- Keeps a robot's sprung wheel arm from sliding off its pivot pin.
- Datum: the pin's outer end face, on its axis.
- The pin is 25 mm across, with two M6 threads 13 mm apart, centred on the axis.
- The arm turns on a flanged bush, flange 35 mm across, whose face lies 0.25 mm below the datum.
- The arm rocks 7° each way and pushes outward with up to 356 N when the robot turns on the spot.
- Mud, wet grass and stones reach it; it is in plain view.
- 400 a year, four on each robot.

The cap seats on the pin's end, so the screws clamp it solid while the bush keeps its 0.25 mm of float. It is a plain disc, turned from C45 bar, drilled and powder coated. Its inner face and the seats of the two screw heads, 10 mm across, are masked from the powder and greased against rust: the flange would wear a coat off the inner face, and a coat squeezed against the pin or under the heads would let the screws slacken.

At 34 mm across it covers the bush's flange almost to the rim, 4.5 mm beyond the pin all round. Two 6.6 mm holes match the threads. With two screws off the axis, the rubbing flange can't turn the cap and unscrew it.

It is 6 mm thick. Half of the 356 N thrust, acting about 8.5 mm outside a screw, bends the section through that hole to roughly 10 MPa. The steel has ample strength for that.

The model, in OpenSCAD:

```openscad
// Pivot cap.

$fn = 96;

LEAD = 0.5;  // lead-in chamfer
CLEAR_6 = 6.6;
CAP_D = 34;
CAP_T = 6;
CAP_PITCH = 13;
eps = 0.01;

module cap() {
    difference() {
        rotate_extrude()
            polygon([
                [0, 0],
                [CAP_D / 2 - LEAD, 0],
                [CAP_D / 2, LEAD],
                [CAP_D / 2, CAP_T - LEAD],
                [CAP_D / 2 - LEAD, CAP_T],
                [0, CAP_T]
            ]);
        for (side = [-1, 1])
            translate([side * CAP_PITCH / 2, 0, -eps])
                cylinder(d = CLEAR_6, h = CAP_T + 2 * eps);
    }
}

cap();
```
